On each side of a small school robot this shaft carries a gear motor's torque, 0.73 N m at stall and 100 rpm, to one large gear. Measured outward from the motor's mounting face, its square socket ends at -6.7 mm, two plain round journals of 4.3 mm bore lie at 1.2 to 5.5 and 26.6 to 30.9 mm, the gear with its 3.32 mm square bore and an inner collar with a set screw sit between them, and an outer collar with a set screw covers 33.9 to 40.3 mm. It runs dry indoors, pupils slide parts on and off it by hand, and 4,000 are needed a year.

The shaft must drive through square bores and turn in round ones. A 3.18 mm square leaves 0.14 mm of play in the gear. With sharp corners it would measure 4.50 mm across and jam in the 4.3 mm journals; corners rounded to 0.5 mm bring it down to 4.08 mm.

At stall the torsion is 730 / (0.208 x 3.18³) = 109 MPa, which C45 carries easily. Stock square bar has nearly sharp corners and would jam, so the bar must be ordered cold-drawn with the 0.5 mm corner radius. The shaft is then only sawn to length, chamfered 0.5 mm at both ends so that parts slide on, and zinc plated.

It is 50.8 mm long. With one end 6 mm inside the motor's face, 0.7 mm short of the socket's bottom, the other stands 4.5 mm beyond the outer collar, so the set screw always bears on a full flat. There are no grooves or flats to machine, and the collars can sit anywhere.

CAD program (FreeCAD, mm):

```python
"""Motor shaft. It stands on its inner end: z = 0 lies 6 mm inside the motor's mounting face, and z points outward."""

import FreeCAD as App
import Part
from FreeCAD import Vector

PITCH = 12.7
SHAFT, SHAFT_R, SHAFT_CHAMFER = 3.18, 0.5, 0.5
MOTOR_SHAFT_L = 4 * PITCH


def chamfer_ends(bar, radius, size, length):
    """Turns a chamfer on the corners at both ends of a bar that stands on z = 0."""
    small, large = radius - size, radius - size + length
    for end, way in ((0, 1), (length, -1)):
        cone = Part.makeCone(small, large, length, Vector(0, 0, end), Vector(0, 0, way))
        bar = bar.common(cone)
    return bar


SHAFT_CORNER_R = (SHAFT / 2 - SHAFT_R) * 2 ** 0.5 + SHAFT_R
length = MOTOR_SHAFT_L

bar = Part.makeBox(SHAFT, SHAFT, length, Vector(-SHAFT / 2, -SHAFT / 2, 0))
bar = bar.makeFillet(SHAFT_R, [e for e in bar.Edges if e.BoundBox.ZLength > length / 2])
bar = chamfer_ends(bar, SHAFT_CORNER_R, SHAFT_CHAMFER, length)

result = bar
Part.show(result)
```
